This lower half of a toy truck's gearbox holds two mirrored gear trains. The lid meets it in the plane of all axes. Datum: middle of the wheel axis; x forward, y sideways.

- Wheel shafts, 3 mm, start at y 3.4; their 11 mm hubs leave at y 28, through 13.9 mm holes in the body's sides. Clutches on them, 13.8 mm across, reach from the gears to y 24. Leaning puts up to 46 N down on an inner end.
- Pins across: 3 x 28 mm at x 12, 3 x 40 mm at x -12.
- Gears up to 18.8 mm across: at x 0 over y 8.7 to 14.6 and 15.5 to 18.5, at x -12 over y 12.3 to 18.2. Crown wheels at x 12 fill y 0.9 to 11.7 and must not back off inward by over 0.05 mm.
- Two motors, 20.1 x 15.1 x 25 mm, flats level: axes at y 10.15, shafts to the rear, shaft-end faces at x 25.5. Each is laid in 3 mm forward and pushed back.
- Below lie a floor at 11.8 mm and, from x 20, a cell bay at 7.7 mm.
- Body screws, 2.2 mm, pass at x 16.5, y 22.4, where the body's bosses leave a gap of 1.6 mm below the lid's plane.
- Corner sockets of the body, 12.2 mm across, lie crosswise at x 60 from y 17.8 outward, with their axes in the lid's plane.
- 50,000 a year.

Everything is laid in from above, so the half has no undercuts and comes from a plain two-part ABS mould. Walls are 1.3 mm.

The gear room is round, 9.9 mm in radius inside, and its walls step in to become the gears' thrust faces. A web on the centre line stands 0.05 mm from the crown wheels' hubs and so fixes the depth of their mesh.

A motor reaches 7.55 mm down and the bay begins at 7.7, so there is no room for a floor. The motors lie in an open frame, on two ribs hollowed to their cans, with a keel between them. The pocket is 3 mm longer than a motor and ends at a low bar, which leaves room to push the pinions home.

Each inner seat bears 5.2 mm of its shaft: 46 / (3 x 5.2) = 2.9 MPa, which is little for ABS.

Ears 1.6 mm thick take the body's screws. Three bosses and two pegs receive the lid.

The model, in build123d:

```python
"""Gearbox base. The wheel axis is at x = -30, so x = 0 lies 30 mm ahead of the brief's datum; z = 0 is the lid's plane, z up."""

import math
from build123d import *

PITCH = 15
LEAD_IN = 0.5
DRAFT = 0.75
BORE_DRAFT = 0.6
AXLE_X = 2 * PITCH
CASE_W = 56
RIB = 1.3
SHORT_SCREW_L = 6.5
PILOT_D = 1.8
CLEAR_D = 2.4
BOSS_D = 5
EAR_T = 1.6
SIDE_SCREWS = [(-13.5, side * 22.4) for side in (1, -1)]
BELLY = 7.7
MODULE = 0.5
SMALL_TEETH = 12
LARGE_TEETH = 36
SHAFT_D = 3
GEAR_BORE = 3.15
CENTRES = MODULE * (SMALL_TEETH + LARGE_TEETH) / 2
CROWN_X, CROWN_PIN_L = -AXLE_X + CENTRES, 28  # the crown wheels run ahead of the axle
PIN_X, PIN_L = -AXLE_X - CENTRES, 40  # the third gears run behind it, far from the pinions
COMPOUND_L = 5.6
GEAR_BOSS_H = 0.3
END_PLAY = 0.2
MOTOR_Y = 10.15
THRUST_PLAY = 0.05
CROWN_Y = 0.9
CROWN_END_Y = 11.7
SECOND_Y, THIRD_Y, OUTPUT_Y, OUTPUT_W = 9, 12.6, 15.5, 3
SHAFT_Y0 = 3.4
CLUTCH_D = 13.8
HUB_FLANGE_Y, HUB_FLANGE_T = 22.6, 1.4
HUB_D = 11
MOTOR_D = 20.1
MOTOR_FLATS = 15.1
MOTOR_L = 25
MOTOR_CAP_L = 5
MOTOR_BOSS_D = 6.1
MOTOR_BOSS_H = 1.6
MOTOR_X, MOTOR_PLAY = CROWN_X + 13.5, 0.1
MOTOR_SLIDE = 3  # a motor is laid in this far forward, clear of its crown wheel, and pushed back into mesh
BOX_R, BOX_ROUND_X, BOX_TOP = 11.2, CROWN_X - 0.6, (MOTOR_FLATS + MOTOR_PLAY) / 2 + RIB
BOX_WALL_X, BOX_MOTOR_Y = MOTOR_X - MOTOR_PLAY - RIB, MOTOR_Y + MOTOR_D / 2 + MOTOR_PLAY + RIB
CAP_X, LID_FRONT = MOTOR_X + MOTOR_L - MOTOR_CAP_L, MOTOR_X + MOTOR_L + MOTOR_PLAY + RIB
BOX_FRONT = LID_FRONT + MOTOR_SLIDE
BOX_WAIST_Y, BOX_GEAR_X, BOX_NOTCH_X, BOX_STEP_X = 13.8, -20, -27.1, PIN_X + 1  # inside faces
CRADLES_X, CRADLE_Z = (MOTOR_X + MOTOR_SLIDE + 2, CAP_X - 2), -3.6
MOTOR_STOP_Z, MOTOR_STOP_LEAD = {1: 4.2, -1: -5.3}, 0.6  # the edges of the lid's lip and of the base's bar
BARREL_R, BARREL_Y, JOURNAL_R, PIN_BOSS_R = CLUTCH_D / 2 + 0.3 + RIB, 25.6, 6.9, 2.9
BOX_SCREWS = [(-AXLE_X - CENTRES / 2, 0), (-8.4, 17.5), (-8.4, -17.5)]
BOX_PEGS = [(-8, 22.6), (-8, -22.6)]


def slope(degrees):
    return math.tan(math.radians(degrees))


def pad(x0, x1, y0, y1, r=0):
    """A rectangle between these bounds."""
    with BuildSketch() as outline:
        with Locations(((x0 + x1) / 2, (y0 + y1) / 2)):
            Rectangle(abs(x1 - x0), abs(y1 - y0))
        if r:
            fillet(outline.vertices(), r)
    return outline.sketch


def both_sides(half):
    """The outline of which these points are the +y half."""
    with BuildSketch() as outline:
        Polygon(*half, *[(x, -y) for x, y in reversed(half)], align=None)
    return outline.sketch


def drafted(outline, z0, z1, mode=Mode.ADD, draft=DRAFT):
    """Stands an outline on z0 and draws it to z1, narrowing on the way."""
    with BuildPart() as prism:
        extrude(outline, abs(z1 - z0), taper=draft)
        if z1 < z0:
            mirror(about=Plane.XY, mode=Mode.REPLACE)
    add(prism.part.moved(Location((0, 0, z0))), mode=mode)


def post(d, z0, z1, mode=Mode.ADD, draft=DRAFT):
    """A round boss or cored hole, d across at z1 and wider toward its root at z0."""
    length = abs(z1 - z0)
    radii = (d / 2 + length * slope(draft), d / 2)
    with Locations((0, 0, (z0 + z1) / 2)):
        if draft:
            Cone(*(radii if z0 < z1 else radii[::-1]), length, mode=mode)
        else:
            Cylinder(d / 2, length, mode=mode)


def turned(profile, mode=Mode.ADD):
    """A body of revolution about z, from (r, z) points."""
    with BuildPart() as body:
        with BuildSketch(Plane.XZ):
            Polygon(*profile, align=None)
        revolve(axis=Axis.Z)
    add(body.part, mode=mode)


def barrel(x, r, y0, y1, mode=Mode.ADD):
    """A cylinder along y whose axis lies in the seam."""
    with Locations(Location((x, (y0 + y1) / 2, 0), (90, 0, 0))):
        Cylinder(r, abs(y1 - y0), mode=mode)


def pilot_hole(face, floor):
    """A cored hole for a thread-forming screw, with a lead-in."""
    way, r = math.copysign(1, floor - face), PILOT_D / 2
    turned([(0, face), (r + 0.3, face), (r, face + way * 0.3), (r - abs(floor - face) * slope(BORE_DRAFT), floor), (0, floor)], Mode.SUBTRACT)


def gear_room_plan(grow=0):
    """The room for the gears, from above. Its walls step in to be the thrust faces of the crown wheel and of the second and third gears."""
    rear, seat = PIN_X - BOX_R - 2, CROWN_END_Y + END_PLAY - THRUST_PLAY
    second, third = (y - GEAR_BOSS_H - END_PLAY / 2 for y in (SECOND_Y, THIRD_Y))
    end, output = THIRD_Y + COMPOUND_L + END_PLAY / 2, OUTPUT_Y + OUTPUT_W + 3 * END_PLAY
    half = [(BOX_WALL_X, BOX_WAIST_Y), (CROWN_X + PIN_BOSS_R, BOX_WAIST_Y), (CROWN_X + PIN_BOSS_R, seat), (BOX_GEAR_X - 0.6, seat), (BOX_GEAR_X - 0.6, OUTPUT_Y - 0.8),
            (BOX_GEAR_X, OUTPUT_Y - 0.8), (BOX_GEAR_X, output), (BOX_STEP_X, output), (BOX_STEP_X, end), (rear, end), (rear, third), (BOX_STEP_X, third),
            (BOX_STEP_X, second), (BOX_NOTCH_X, second)]
    with BuildSketch() as plan:
        add(both_sides(half))
        if grow:
            offset(amount=grow, kind=Kind.INTERSECTION)
    return plan.sketch


def gearbox_body(side, inset, plan):
    """Round about the gears, and low where it lies over the bay."""
    with BuildPart() as body:
        with BuildSketch(Plane.XZ):
            with Locations(((PIN_X + BOX_ROUND_X) / 2, 0)):
                SlotCenterToCenter(BOX_ROUND_X - PIN_X, 2 * (BOX_R - inset))
            add(pad(BOX_ROUND_X, BOX_FRONT + 1, inset - BELLY, BOX_TOP - inset))
        extrude(amount=CASE_W / 2, both=True)
        drafted(plan, 0, side * (BOX_R + 1), Mode.INTERSECT)
    return body.part


def gear_room(side, grow=0):
    return gearbox_body(side, RIB - grow, gear_room_plan(grow))


def motor_room(side, grow=0):
    """It takes the full 20.1 x 15.1 x 25 of two 130 motors, and is open through the base's floor. In the base it is longer by their slide, up to a low bar.
    In the lid it ends at a lip, which comes down behind the end caps, over their bearings and tags, and keeps the pinions in mesh."""
    y, stop = BOX_MOTOR_Y - RIB + grow, MOTOR_STOP_Z[side]
    front = (LID_FRONT if side > 0 else BOX_FRONT) - RIB + grow
    with BuildPart() as room:
        drafted(pad(BOX_WALL_X + RIB - grow, front, -y, y), 0, BOX_TOP - RIB + grow if side > 0 else -BELLY)
        drafted(pad(CAP_X, front + 2 * RIB, -y, y), 0, stop + side * grow)
        if side < 0:  # the side walls step down to the bar, under the corner sockets
            drafted(pad(LID_FRONT, front + 2 * RIB, -CASE_W / 2, CASE_W / 2), 0, stop)
        elif not grow:  # the lip's bevel pushes the motors the last bit home
            chamfer(room.edges().filter_by(Axis.Y).sort_by_distance((front, 0, stop))[0], MOTOR_STOP_LEAD)
    return room.part


def motor_place(side):
    return Plane((MOTOR_X, side * MOTOR_Y, 0), x_dir=(0, 1, 0), z_dir=(-1, 0, 0)).location


def gearbox_seats(past=0):
    """What the shafts, the pins, the clutches and the motors' bosses take out of both halves."""
    with BuildPart() as seats:
        for x, length in ((CROWN_X, CROWN_PIN_L), (PIN_X, PIN_L)):
            barrel(x, SHAFT_D / 2 + 0.02, -length / 2 - 0.15, length / 2 + 0.15)
        for side in (1, -1):
            barrel(-AXLE_X, GEAR_BORE / 2, side * (SHAFT_Y0 - END_PLAY / 2), side * SECOND_Y)
            barrel(-AXLE_X, BARREL_R - RIB, side * OUTPUT_Y, side * (HUB_FLANGE_Y + HUB_FLANGE_T + END_PLAY))
            barrel(-AXLE_X, HUB_D / 2 + 0.1, side * OUTPUT_Y, side * (CASE_W / 2 + past))
            with Locations(motor_place(side)):
                r = (MOTOR_BOSS_D + MOTOR_PLAY) / 2
                turned([(0, -1), (r + LEAD_IN, -1), (r + LEAD_IN, 0), (r, LEAD_IN), (r, MOTOR_BOSS_H + 1), (0, MOTOR_BOSS_H + 1)])
    return seats.part


def gearbox_half(side):
    with BuildSketch() as plan:
        add(gear_room_plan(RIB))
        add(pad(BOX_WALL_X, LID_FRONT if side > 0 else BOX_FRONT, -BOX_MOTOR_Y, BOX_MOTOR_Y))
    add(gearbox_body(side, 0, plan.sketch))
    for x, y in ((-AXLE_X, SECOND_Y), (CROWN_X, CROWN_PIN_L / 2 + 1.4), (PIN_X, PIN_L / 2 + 1.4)):
        barrel(x, PIN_BOSS_R, -y, y)
    for way in (1, -1):
        barrel(-AXLE_X, BARREL_R, way * OUTPUT_Y, way * BARREL_Y)
        barrel(-AXLE_X, JOURNAL_R, way * OUTPUT_Y, way * CASE_W / 2)
    split(bisect_by=Plane.XY, keep=Keep.TOP if side > 0 else Keep.BOTTOM)
    drafted(pad(PIN_X, -AXLE_X, 1 - SECOND_Y, SECOND_Y - 1), 0, side * EAR_T, draft=0)
    add([gear_room(side), motor_room(side)], mode=Mode.SUBTRACT)
    with BuildPart(mode=Mode.PRIVATE) as web:  # it carries the crown wheels' pin, and their thrust sets the depth of their mesh
        middle = CROWN_Y - THRUST_PLAY + BOX_R * slope(DRAFT)
        drafted(pad(BOX_NOTCH_X - RIB, BOX_WALL_X + RIB, -middle, middle), side * BOX_R, 0)
        add(gear_room(side, RIB / 2), mode=Mode.INTERSECT)
    add(web.part)
    add(gearbox_seats(), mode=Mode.SUBTRACT)


def motor_cradles():
    """A keel between the motors, and two ribs that are hollowed to their cans."""
    y = BOX_MOTOR_Y - RIB / 2
    with BuildPart() as cradles:
        drafted(pad(BOX_WALL_X + RIB / 2, BOX_FRONT - RIB / 2, -RIB / 2, RIB / 2), -BELLY, MOTOR_STOP_Z[-1])
        for x in CRADLES_X:
            drafted(pad(x - RIB / 2, x + RIB / 2, -y, y), -BELLY, CRADLE_Z)
        with Locations(motor_place(1), motor_place(-1)):
            post(MOTOR_D + MOTOR_PLAY / 2, 0, -MOTOR_L, Mode.SUBTRACT, 0)
    return cradles.part


with BuildPart() as base:
    gearbox_half(-1)
    add(motor_cradles())
    for (x, y), (screw_x, screw_y) in zip(SIDE_SCREWS, BOX_SCREWS[1:]):  # ears, clamped between the shells
        way = math.copysign(1, y)
        drafted(pad(BOX_GEAR_X + RIB / 2, BOX_WALL_X + RIB / 2, way * (BOX_WAIST_Y + RIB / 2), y + way * 2.9, 0.4), 0, -EAR_T, draft=0)
        drafted(pad(screw_x - RIB, BOX_WALL_X + RIB / 2, way * (BOX_WAIST_Y + RIB / 2), screw_y + way * RIB), -1, 0.5 - SHORT_SCREW_L)
    with Locations(*SIDE_SCREWS):
        post(CLEAR_D, 0, -EAR_T, Mode.SUBTRACT, 0)
    with Locations(*BOX_SCREWS):
        post(BOSS_D, -1, -SHORT_SCREW_L + 0.5)
        pilot_hole(0, 0.5 - SHORT_SCREW_L)
    with Locations(*BOX_PEGS):
        post(1.5, 0, EAR_T - 0.1, draft=4)

result = base.part
```
